In each breaker pole a cup carries the contact spring and pushes the moving contact up. It slides 30 mm in a plastic bush of 64.3 mm bore, 40 mm long. With the contacts open, the bush begins 53 mm above the cup's lower end.

From bottom to top it takes:
- an M16 eye bolt, screwed in from below, about 18 mm deep, a little more or less to set the contact travel;
- the spring, 48 mm outside, 30 mm inside, 106 mm long as fitted, pushing with up to 3.3 kN;
- a shoe 51.9 mm across and 10 mm thick on the spring, which must be able to sink up to 10 mm;
- a lid with thread M56 × 2, 14 mm thick, that holds the shoe down.

On opening, the lid snatches the shoe with up to 30 kN. That happens 10,000 times. The bush must surround the cup at both ends of its travel. Indoors, down to -25 °C. Yearly need: 900.

The bush leaves 64.3 mm and the lid's thread takes 56, so the wall at the mouth is thin and decides the material. I turn the cup from C45, 63.9 mm outside, which keeps 0.4 mm of play for the plastic's shrinkage in the cold.

The weakest ring is the run-out groove under the thread, 56.5 mm across and 4 mm long. It has 700 mm² left, so the 30 kN snatch pulls it with 43 MPa, modest even for a repeated blow.

The floor is 22 mm thick, tapped M16 right through. The eye bolt stands about 18 mm deep in it, so it holds on 1.1 diameters of thread, more than the 14.8 mm of a standard nut, and it can rise into the spring's hollow when the travel is set.

Above the floor the bore is 50 mm, a loose guide for the spring. The top 30 mm below the lid's seat open to 52 mm, where the shoe slides; that covers its thickness and its 10 mm of travel with 10 mm to spare. The whole cup is 152 mm long, so the bush never runs off either end: 59 mm of the cup stand out above it when the contacts are open, and 23 mm below it when they are closed.

CAD program (build123d, mm):

```python
"""Spring cup."""

from build123d import *

RELIEF = 4  # groove in which a thread runs out before a shoulder
CUP_Z, CUP_D, CUP_BORE, CUP_FLOOR, CONTACT_SPRING_L, SHOE_T, LID_T, LID_THREAD, WIPE_ROOM = 590, 64, 52, 22, 106, 10, 14, 56, 10
SHOE_Z = CUP_Z + CUP_FLOOR + CONTACT_SPRING_L
CUP_DRILL = 50


def outline(*corners):
    """A polygon; a corner (u, v, r) is rounded."""
    with BuildSketch() as s:
        Polygon(*[c[:2] for c in corners], align=None)
        for c in corners:
            if len(c) > 2:
                fillet(s.vertices().sort_by_distance((c[0], c[1], 0))[0], c[2])
    return s.sketch


def discs(d, *centres):
    with BuildSketch() as s:
        with Locations(*(centres or [(0, 0)])):
            Circle(d / 2)
    return s.sketch


SKETCH_PLANES = {"X": (Plane.YZ, Vector(1, 0, 0)), "Y": (Plane.XZ, Vector(0, 1, 0)), "Z": (Plane.XY, Vector(0, 0, 1))}


def pad(sketch, start, end, along="Z", mode=Mode.ADD):
    """Extrudes between two coordinates. The sketch's (u, v) are (y, z) along X, (x, z) along Y and (x, y) along Z."""
    plane, way = SKETCH_PLANES[along]
    extrude(Pos(way * start) * (plane * sketch), end - start, dir=way, mode=mode)


def pocket(sketch, start, end, along="Z"):
    pad(sketch, start, end, along, Mode.SUBTRACT)


def bore(d, start, end):
    pocket(discs(d), start, end)


def lathe(*profile, mode=Mode.ADD):
    """Revolves a closed profile of (radius, z) about z."""
    revolve(Plane.XZ * outline(*profile), Axis.Z, mode=mode)


def stepped(start, *steps, hole=0, edge=0.5):
    """A turned piece from z = start: each step is (diameter, z where it ends). Both ends are chamfered."""
    profile, z = [], start
    for d, end in steps:
        profile += [(d / 2, z), (d / 2, end)]
        z = end
    (r0, z0), (r1, z1) = profile[0], profile[-1]
    if edge:
        profile = [(r0 - edge, z0), (r0, z0 + edge), *profile[1:-1], (r1, z1 - edge), (r1 - edge, z1)]
    lathe((hole / 2, z0), *profile, (hole / 2, z1))


seat = SHOE_Z + SHOE_T - CUP_Z
with BuildPart() as p:
    stepped(0, (CUP_D - 0.1, seat + LID_T), hole=16, edge=1)
    bore(CUP_DRILL, CUP_FLOOR, seat)
    bore(CUP_BORE, seat - SHOE_T - 2 * WIPE_ROOM, seat)
    bore(LID_THREAD + 0.5, seat, seat + RELIEF)
    bore(LID_THREAD, seat, seat + LID_T)

result = p.part
```
